Between a clock's second hand and its minute hand the speed falls 60:1. This part takes the middle of that train: 10:1 on its driven side and 6:1 on its driving side. Depths are from the front bearing's face, toward the rear.

- Both neighbours turn on one central axis, 15.35 mm away. All teeth are module 0.4, 20 degrees.
- The driver has 7 teeth (profile shift +0.4) at 8.5 to 10.6.
- The driven wheel has 66 teeth (shift -0.4) at 0.5 to 1.5.
- A wheel 24.5 mm across also turns on the central axis, at 7.5 to 8.5.
- A plate at 2.0 to 3.5 leaves a 6.2 hole round this axis.
- Bearings: 1.65 holes, the front one 3.3 deep, the rear one through a 1.5 plate with its face at 10.8, fitted last.
- One turn in ten minutes, dry; 200,000 a year.

The ratios set the teeth: 70 against the driver's 7, and 11 against the 66. I mould both with the pivots in one piece of acetal, which needs no oil at this speed.

The wheel is 1 mm thick, at 9.0 to 10.0, in the middle of its driver's width. The eleven teeth run all the way from the front shoulder to the wheel, so the pinion is itself the arbor. Over its tips it is 5.4 mm, which passes the 6.2 hole.

The neighbouring wheel's rim comes within 3.1 mm of this axis. The teeth reach 2.7, and the short collar that backs the wheel's web 2.8, so both clear it.

The 1.5 mm pivots have 0.15 play, and the shoulders stand 0.2 off each bearing. The rear pivot comes through its plate and ends in a cone, which guides the plate on and gives the gate a place clear of the bearing.

CAD program (FreeCAD, mm):

```python
"""Third wheel. Z points to the rear; the front bearing's face is at Z = 10.8, so Z is the brief's depth plus 10.8."""

import FreeCAD as App
import Part
from FreeCAD import Vector
from math import acos, cos, degrees, pi, radians, sin, tan

LID = 21.6
PLATE_T = 1.5
SECONDS_MESH, THIRD_MESH = (7, 70, 0.4), (11, 66, 0.4)  # 60:1 to the minute hand
PRESSURE_ANGLE, SHIFT, BACKLASH = 20, 0.4, 0.12
PINION_ADDENDUM, WHEEL_ADDENDUM, DEDENDUM = 0.9, 1, 1.35  # in modules
LEAD_IN = 0.4
MINUTE_Z = (11.3, 12.3)
UPPER_Z = (19.8, 20.8)
PIVOT_D = 1.5
PIVOT_L = 3
ARBOR_D = 2.8
END_PLAY = 0.2


def polar(r, angle, z):
    return Vector(r * cos(radians(angle)), r * sin(radians(angle)), z)


LID_BACK = LID + PLATE_T
REAR_SHOULDER = LID - END_PLAY
FRONT_BEARING = MINUTE_Z[0] - 0.3  # the arbor's front shoulder


def teeth(count, module, shift, addendum, backlash, z):
    """Involute teeth, the first on +X."""
    alpha = radians(PRESSURE_ANGLE)
    base, tip, root = (module * r for r in (count / 2 * cos(alpha), count / 2 + shift + addendum, count / 2 + shift - DEDENDUM))

    def half_width(r):
        roll = acos(min(base / r, 1))
        return degrees((pi / 2 + 2 * shift * tan(alpha) - backlash / module) / count + tan(alpha) - alpha - tan(roll) + roll)

    flank = [(r, half_width(r)) for r in (root, (max(base, root) + tip) / 2, tip)]
    outline = []
    for i in range(count):
        angle = 360 * i / count
        up, down = ([polar(r, angle + side * w, z) for r, w in flank] for side in (-1, 1))
        next_root = polar(root, 360 * ((i + 1) % count) / count - flank[0][1], z)
        outline += [
            Part.Arc(up[0], up[1], up[2]).toShape(),
            Part.LineSegment(up[2], down[2]).toShape(),
            Part.Arc(down[2], down[1], down[0]).toShape(),
            Part.LineSegment(down[0], next_root).toShape(),
        ]
    return Part.Face(Part.Wire(outline))


def pinion(mesh, z):
    return teeth(mesh[0], mesh[2], SHIFT, PINION_ADDENDUM, 0, z)


def wheel(mesh, z):
    return teeth(mesh[1], mesh[2], -SHIFT, WHEEL_ADDENDUM, BACKLASH, z)


# The arbor with its collar and two pivots. The rear one ends in a cone, which stands out of its plate.
front, end = FRONT_BEARING - PIVOT_L, LID_BACK + END_PLAY
collar_z = UPPER_Z[0] - 0.9
profile = [
    (0, front),
    (PIVOT_D / 2, front),
    (PIVOT_D / 2, collar_z),
    (ARBOR_D, collar_z),
    (ARBOR_D + 0.9 * tan(radians(5)), UPPER_Z[0]),
    (ARBOR_D / 2, UPPER_Z[0]),
    (ARBOR_D / 2, REAR_SHOULDER),
    (PIVOT_D / 2, REAR_SHOULDER),
    (PIVOT_D / 2, end),
    (PIVOT_D / 2 - LEAD_IN, end + LEAD_IN),
    (0, end + LEAD_IN),
    (0, front),
]
arbor = Part.Face(Part.makePolygon([Vector(x, 0, z) for x, z in profile])).revolve(Vector(0, 0, 0), Vector(0, 0, 1), 360)

third = (
    wheel(SECONDS_MESH, UPPER_Z[0]).extrude(Vector(0, 0, UPPER_Z[1] - UPPER_Z[0]))
    .fuse(pinion(THIRD_MESH, FRONT_BEARING).extrude(Vector(0, 0, UPPER_Z[0] - FRONT_BEARING)))
    .fuse(arbor)
    .removeSplitter()
)

result = third
Part.show(result)
```
